This part holds the right drive motor and wheel axle of a 115 g racing robot on its circuit board. 200 a year.

Datum: the board's underside, below the axle, 10 mm inboard of the board's straight outer edge; x rearward, y outboard, z up.

- Board: 1.6 mm thick, 2.2 mm holes at x = -16.7 and 3.5, y = 6. M2 screws rise from below, tips at z = 6.4 (front) and 8.0 (rear).
- Motor: 10 mm can, axis at x = -10.67, z = 9.86, front face at y = 8. Its 5.2 mm pinion lies outboard, from y = 11.3.
- Axle: 2.98 mm shoulder screw at x = 0, z = 7. It seats on a 3 x 3 mm M2 heat-set insert, flush at y = 0.
- Wheel shim: bears at y = 11.5. The gear starts at y = 12.5.

The tyre, centred at y = 26.5 with 10.25 mm radius, brings 1.7 N upward and 1.7 N sideways. Motor stall torque is 8 mN m. The wheel must run parallel to the board's edge, and a worn motor must come out without harm to this part.

The gear centres, 11.05 mm, depend on two holes, so both belong in one piece. It is an ABS filament print, with motor seat and axle hole reamed afterwards in one jig.

The seat is 9.95 mm, a 0.05 mm press on the can, and 8 mm deep. Behind it a 3.5 mm shoulder stops the motor. A 5.8 mm hole lets the pinion through, and the can is pushed back out through it.

About the middle of the 8.5 mm of axle in the mount, the wheel loads put 1.7 x 19.25 + 1.7 x 10.25 = 50 N mm. That presses the plastic with about 6 x 50/(3 x 8.5²) = 1.4 MPa, which ABS carries easily.

The axle hole is 2.7 mm from y = 0 to 3, and 3.0 mm from there outboard. At 3.0 mm right through it would be as wide as the insert, which would find no plastic to melt into and could turn or come out with the wheel; the narrower hole gives it 0.15 mm all round. The 3 mm reamer comes from outboard and cuts full size to y = 3, no deeper. The insert is then pressed in hot from inboard, against a 3 mm pin in the bore that keeps melted plastic out of the axle's way.

A fence, 14 mm long and 1.2 mm deep, lies against the board's edge and sets the wheel straight. M2 nuts slide into slots from front and rear, over 1.6 mm of plastic, so the screws don't thread into ABS. The screw holes end 0.4 to 0.6 mm beyond the tips.

The model, in FreeCAD:

```python
"""Right mount."""

import math
import FreeCAD as App
import Part
from FreeCAD import Vector

RIGHT = 1
LEAD_IN = 0.3
MOTOR_PRESS = 0.05
M2_CLEAR = 2.2
M2_NUT_AF = 4.0
M2_NUT_H = 1.6
NUT_PLAY = 0.15
LAMINATE = 1.6
DECK = LAMINATE
BOARD_HALF = 55.5
RAIL_Y = 51.5
FRONT_SCREW_X, REAR_SCREW_X = -16.7, 3.5
GEAR_CENTRES, MOTOR_RISE = 11.05, 15.0
AXLE_Z = 7.0
AXLE_BORE = 3.0
INSERT_L, INSERT_HOLE_D = 3.0, 2.7  # heat-set insert M2, 3 mm wide
MOTOR_X = -GEAR_CENTRES * math.cos(math.radians(MOTOR_RISE))
MOTOR_Z = AXLE_Z + GEAR_CENTRES * math.sin(math.radians(MOTOR_RISE))
MOTOR_D = 10.0
MOTOR_FACE_Y = 53.5
MOUNT_Y, MOUNT_W = 45.5, 11.5
MOUNT_FRONT, MOUNT_REAR, MOUNT_SHOULDER_Z = -19.0, 6.1, 7.5
MOUNT_CROWN, MOUNT_CREASE, MOUNT_BACK = (-11.0, 16.0), (-4.2, 14.7), (3.4, 9.6)
PINION_HOLE_D, NUT_SLOT_Z, FRONT_HOLE_TOP, VENT_D, VENT_X = 5.8, 3.2, 7.0, 1.3, -17.1
REAR_HOLE_TOP, FRONT_NOTCH_Z, REAR_NOTCH_Z = 8.4, 10.4, 6.0
MOTOR_SEAT_D = MOTOR_D - MOTOR_PRESS
FENCE_X, FENCE_L, FENCE_H = -2.0, 14.0, 1.2
side = RIGHT

outward = Vector(0, side, 0)
screw_y, seat_l = side * (RAIL_Y - MOUNT_Y), MOTOR_FACE_Y - MOUNT_Y


def tangent_arc(start, end, tangent):
    """Arc that leaves start along the unit tangent, and its tangent at the end."""
    chord = end - start
    length = chord.Length
    along = chord * (1 / length)
    cosine = tangent.dot(along)
    rise = (tangent - along * cosine) * (length / 2 / (1 + cosine))
    middle = (start + end) * 0.5 + rise
    return Part.Arc(start, middle, end).toShape(), along * (2 * cosine) - tangent


def bore(x, y, z, diameter, length):
    return Part.makeCylinder(diameter / 2, length, Vector(x, side * y, z), outward)


rear = Vector(MOUNT_REAR, 0, DECK)
front = Vector(MOUNT_FRONT, 0, DECK)
shoulder = Vector(MOUNT_FRONT, 0, MOUNT_SHOULDER_Z)
crown, crease, back = (Vector(x, 0, z) for x, z in (MOUNT_CROWN, MOUNT_CREASE, MOUNT_BACK))
brow, brow_end = tangent_arc(shoulder, crown, Vector(0, 0, 1))
top_arc, _ = tangent_arc(crown, crease, brow_end)
profile = Part.Wire([
    Part.LineSegment(rear, front).toShape(),
    Part.LineSegment(front, shoulder).toShape(),
    brow,
    top_arc,
    Part.Arc(crease, back, rear).toShape(),
])
mount = Part.Face(profile).extrude(outward * MOUNT_W)

# A fence lies against the board's routed edge and sets the wheel straight
edge_y = BOARD_HALF - MOUNT_Y
fence = Part.makePolygon([Vector(FENCE_X - FENCE_L / 2, side * y, z) for y, z in (
    (edge_y, DECK), (edge_y, DECK - FENCE_H + LEAD_IN), (edge_y + LEAD_IN, DECK - FENCE_H),
    (MOUNT_W, DECK - FENCE_H), (MOUNT_W, DECK), (edge_y, DECK))])
mount = mount.fuse(Part.Face(fence).extrude(Vector(FENCE_L, 0, 0))).removeSplitter()

# Motor seat, with a shoulder that the pinion passes through
mount = mount.cut(bore(MOTOR_X, 0, MOTOR_Z, MOTOR_SEAT_D, seat_l))
mount = mount.cut(Part.makeCone(MOTOR_SEAT_D / 2 + LEAD_IN, MOTOR_SEAT_D / 2, LEAD_IN,
                                Vector(MOTOR_X, 0, MOTOR_Z), outward))
mount = mount.cut(bore(MOTOR_X, 0, MOTOR_Z, PINION_HOLE_D, MOUNT_W))
mount = mount.cut(bore(0, 0, AXLE_Z, INSERT_HOLE_D, MOUNT_W))

# The axle's bore is reamed from outboard and ends at the insert, which melts into the narrower hole
mount = mount.cut(bore(0, INSERT_L, AXLE_Z, AXLE_BORE, MOUNT_W - INSERT_L))
mount = mount.cut(Part.makeCone(AXLE_BORE / 2, AXLE_BORE / 2 + LEAD_IN, LEAD_IN,
                                Vector(0, side * (MOUNT_W - LEAD_IN), AXLE_Z), outward))

# Two screws from below, their nuts pushed in from front and rear
half_nut = (M2_NUT_AF + NUT_PLAY) / 2
nut_corner = half_nut / math.cos(math.radians(30))
for x, way, top in ((FRONT_SCREW_X, -1, FRONT_HOLE_TOP), (REAR_SCREW_X, 1, REAR_HOLE_TOP)):
    slot = Part.makePolygon([Vector(x + way * dx, screw_y + dy, NUT_SLOT_Z) for dx, dy in (
        (M2_NUT_AF, -half_nut), (M2_NUT_AF, half_nut), (-nut_corner / 2, half_nut),
        (-nut_corner, 0), (-nut_corner / 2, -half_nut), (M2_NUT_AF, -half_nut))])
    mount = mount.cut(Part.Face(slot).extrude(Vector(0, 0, M2_NUT_H + NUT_PLAY)))
    mount = mount.cut(Part.makeCylinder(M2_CLEAR / 2, top, Vector(x, screw_y, 0)))

# Over each screw a vent breaks out of the slope as a slit
for x, way, z in ((VENT_X, -1, FRONT_NOTCH_Z), (REAR_SCREW_X, 1, REAR_NOTCH_Z)):
    mount = mount.cut(Part.makeCylinder(VENT_D / 2, MOUNT_CROWN[1], Vector(x, screw_y, 0)))
    mount = mount.cut(Part.makeBox(4, VENT_D, MOUNT_CROWN[1],
                                   Vector(x + way * 2 - 2, screw_y - VENT_D / 2, z)))

result = mount.removeSplitter()
Part.show(result)
```
